This is the upright outer skin of an indoor robot base, 100 a year. Heights are from the floor, x runs rearward from the wheel axle. Its outline follows the covers on top: a nose arc of radius 492.5 about the axle's middle, front corners R100, sides 303.5 out, rear corners R90, flat rear at x = 480.5. The covers' undersides are at 400 ahead of x = -178 and at 280 behind it. A scanner looks out between 108 and 140, over 20 degrees each side of straight ahead, seen from the axle's middle. On both sides a 63 mm stop-button cup sits at x = -278, height 362, and service access is needed from x = -155 to 305, up to 170. At the rear, charging contacts 164 x 28 overall are centred at height 72, their cover's M6 screws 122 each side at 87. A 22 mm socket sits at y = 199, height 213; a 12 mm lead bush at y = 40, height 215. The nose passes 6 mm cable sleeves at height 196 dead ahead and at 57, 8 degrees to the right.

The skin is all single curves, so one strip of 2 mm S235 can go right round. It is laser-cut flat with every opening in it, rolled at the nose and corners, and welded shut. I put the only joint at the middle of the flat rear, where the charging cover hides its lower half.

The skirt ends 32 mm above the floor. The top edge steps from 400 down to 280 mm, so the covers lie on it.

The service openings run from x = -157 to 350 and up to 179 mm. They are open at the bottom, so a heavy unit slides out without being lifted over a sill. The scanner's slot is 32 mm high and leaves 76 mm of skirt below it, which keeps the nose in one piece.

The cup holes are 63.6 mm. The rear window is 176 x 42, 6 mm clear of the live contacts at each end and 7 mm above and below.

The part in FreeCAD (millimetres):

```python
"""Shell wall. One strip, rolled round the base and welded shut behind the bezel."""

import math
import FreeCAD as App
import Part
from FreeCAD import Vector

CLEAR = {2: 2.4, 3: 3.4, 4: 4.5, 5: 5.5, 6: 6.6, 8: 9, 12: 13}
SLEEVE_D = 6  # hole for a rubber cable sleeve
NOSE_R, REAR_X, HALF_W = 492.5, 480.5, 303.5  # the nose is an arc about the middle of the axle
FRONT_R, REAR_R = 100, 90
ROLL_FLAT = 3  # between the two rolled arcs of a front corner
SKIRT_Z, DECK_Z, STEP_Z, STEP_X = 32, 286, 406, -178
WALL_T = 2
TOP_T = 6
SEAM = 0.5
HATCH_X0, HATCH_X1, HATCH_TOP = -157, 350, 179
STOP_X, STOP_Z, STOP_HOLE_D = -278, 362, 63.6
LIGHT_Z, LIGHT_LEAD_ANGLE = 196, 180
BUMPER_Z, BUMPER_LEAD_ANGLE = 57, 172
SCAN_SLOT_Z0, SCAN_SLOT_Z1, SCAN_SLOT_HALF_ANGLE = 108, 140, 20
HOLDER_LEAD_Z, HOLDER_LEAD_D = 215, 12
BEZEL_Z, BEZEL_ROW, BEZEL_SCREW = 99, -27, (122, -12)
REAR_WINDOW = (176, 42)  # behind the bezel
REAR_WINDOW_R = 4
PORT_Y, PORT_Z, PORT_HOLE = 199, 213, 22.3
PENDANT_SOCKET_X = 40
NOSE_ANGLE = math.degrees(math.asin((HALF_W - FRONT_R) / math.hypot(NOSE_R - FRONT_R, ROLL_FLAT)) - math.atan2(ROLL_FLAT, NOSE_R - FRONT_R))
FRONT_X = -(NOSE_R - FRONT_R) * math.cos(math.radians(NOSE_ANGLE)) + ROLL_FLAT * math.sin(math.radians(NOSE_ANGLE))
DECK_UNDER = DECK_Z - TOP_T
STEP_UNDER = STEP_Z - TOP_T


def polar(r, angle, z=0):
    return Vector(r * math.cos(math.radians(angle)), r * math.sin(math.radians(angle)), z)


def plan(inset=0):
    """The base seen from above, drawn in by inset."""
    nose = polar(NOSE_R - inset, 180 - NOSE_ANGLE)
    turn = nose + polar(ROLL_FLAT, 90 - NOSE_ANGLE)
    side, rear = HALF_W - inset, REAR_X - inset
    front_mid = Vector(FRONT_X, HALF_W - FRONT_R, 0) + polar(FRONT_R - inset, 135 - NOSE_ANGLE / 2)
    rear_mid = Vector(REAR_X - REAR_R, HALF_W - REAR_R, 0) + polar(REAR_R - inset, 45)
    front_end = Vector(FRONT_X, side, 0)
    rear_start = Vector(REAR_X - REAR_R, side, 0)
    rear_end = Vector(rear, HALF_W - REAR_R, 0)
    half = [
        Part.LineSegment(nose, turn).toShape(),
        Part.Arc(turn, front_mid, front_end).toShape(),
        Part.LineSegment(front_end, rear_start).toShape(),
        Part.Arc(rear_start, rear_mid, rear_end).toShape(),
    ]
    other_half = [e.mirror(Vector(0, 0, 0), Vector(0, 1, 0)) for e in reversed(half)]
    rear_line = Part.LineSegment(rear_end, Vector(rear, -rear_end.y, 0)).toShape()
    nose_arc = Part.Arc(Vector(nose.x, -nose.y, 0), Vector(inset - NOSE_R, 0, 0), nose).toShape()
    return Part.Face(Part.Wire(half + [rear_line] + other_half + [nose_arc]))


def prism(face, z0, z1):
    return face.translated(Vector(0, 0, z0)).extrude(Vector(0, 0, z1 - z0))


def rear_hole(d, y, z):
    return Part.makeCylinder(d / 2, 4 * WALL_T, Vector(REAR_X - 2 * WALL_T, y, z), Vector(1, 0, 0))


def nose_hole(d, angle, z):
    return Part.makeCylinder(d / 2, 4 * WALL_T, polar(NOSE_R - 2 * WALL_T, angle, z), polar(1, angle))


CHARGE_Z = BEZEL_Z + BEZEL_ROW
PENDANT_LEAD = (PENDANT_SOCKET_X, HOLDER_LEAD_Z)
BEZEL_SCREWS = [(s * BEZEL_SCREW[0], BEZEL_Z + BEZEL_SCREW[1]) for s in (1, -1)]

wall = prism(plan(), SKIRT_Z, STEP_UNDER).cut(prism(plan(WALL_T), SKIRT_Z, STEP_UNDER))

y0 = -HALF_W - 1
across = 2 * (HALF_W + 1)
step = Part.makeBox(2 * REAR_X, across, STEP_Z, Vector(STEP_X, y0, DECK_UNDER))
hatch = Part.makeBox(HATCH_X1 - HATCH_X0, across, HATCH_TOP, Vector(HATCH_X0, y0, 0))
stop = Part.makeCylinder(STOP_HOLE_D / 2, across, Vector(STOP_X, y0, STOP_Z), Vector(0, 1, 0))
wall = wall.cut([step, hatch, stop])

long, high = REAR_WINDOW
window = Part.makeBox(4 * WALL_T, long, high, Vector(REAR_X - 2 * WALL_T, -long / 2, CHARGE_Z - high / 2))
window = window.makeFillet(REAR_WINDOW_R, [e for e in window.Edges if e.BoundBox.XLength > WALL_T])
seam = Part.makeBox(4 * WALL_T, SEAM, STEP_Z, Vector(REAR_X - 2 * WALL_T, -SEAM / 2, 0))
rear_holes = [rear_hole(CLEAR[6], y, z) for y, z in BEZEL_SCREWS]
rear_holes.append(rear_hole(PORT_HOLE, PORT_Y, PORT_Z))
rear_holes.append(rear_hole(HOLDER_LEAD_D, *PENDANT_LEAD))
wall = wall.cut([window] + rear_holes).cut(seam)

corners = [
    Vector(0, 0, 0),
    polar(2 * NOSE_R, 180 - SCAN_SLOT_HALF_ANGLE),
    polar(2 * NOSE_R, 180 + SCAN_SLOT_HALF_ANGLE),
]
scan_slot = prism(Part.Face(Part.makePolygon(corners + corners[:1])), SCAN_SLOT_Z0, SCAN_SLOT_Z1)
leads = [nose_hole(SLEEVE_D, angle, z) for angle, z in ((LIGHT_LEAD_ANGLE, LIGHT_Z), (BUMPER_LEAD_ANGLE, BUMPER_Z))]
wall = wall.cut([scan_slot] + leads)

result = wall
Part.show(result)
```
